This part carries a servo's motion back to a tail fin of a small submarine. It joins two equal arms of 20 mm, one on the servo and one on the fin's shaft, whose axes are parallel and 156 mm apart. At each end it turns on a stainless shoulder screw, 4 mm across and 3 mm long under a 7 mm head. The arms swing 30° either way, and the servo can stall at 2.6 N m in both directions, so the part is pushed as hard as it is pulled. It runs dry inside the hull, with no regular oiling. Twenty are needed each year.

With the arms at 30°, a stalled servo loads the link with 2.6 / (0.020 · cos 30°) = 150 N. Pulling is easy: beside an eye there are 5 x 2.5 mm of metal, stressed to 12 MPa. Pushing sets the thickness. A flat strip 9 mm wide and 2.5 mm thick buckles at about 520 N over 156 mm, 3.5 times the load. At 2 mm it would buckle at 270 N, which is too near for a part that may be slightly bent in handling.

The thickness also leaves 0.5 mm of side play on the 3 mm shoulders, so the screws can be tightened without pinching.

Brass runs on stainless shoulders without separate bushes. The outline is laser-cut with round ends, wider than the screw heads, and both eyes are reamed to 4.03 mm at 156 mm centres. Equal centres and equal arms make a parallelogram, so the fin follows the servo one to one.

The part in build123d (millimetres):

```python
"""Stern link."""

from build123d import *

STERN_LINK = 156
LINK_W = 9
LINK_T = 2.5
PIVOT_D = 4
UP = (Align.CENTER, Align.CENTER, Align.MIN)
CUT = Mode.SUBTRACT
LINK_HOLE = PIVOT_D + 0.03


def link_outline(length):
    with BuildSketch() as flat:
        with Locations((length / 2, 0)):
            SlotCenterToCenter(length, LINK_W)
    return flat.sketch


def plate(outline, thickness, holes):
    """A flat piece from its outline and its round holes, as (diameter, places)."""
    with BuildPart() as piece:
        extrude(outline, thickness)
        for d, places in holes:
            with Locations(*places):
                Cylinder(d / 2, thickness, align=UP, mode=CUT)
    return piece.part


length = STERN_LINK

result = plate(link_outline(length), LINK_T, [(LINK_HOLE, [(0, 0), (length, 0)])])
```
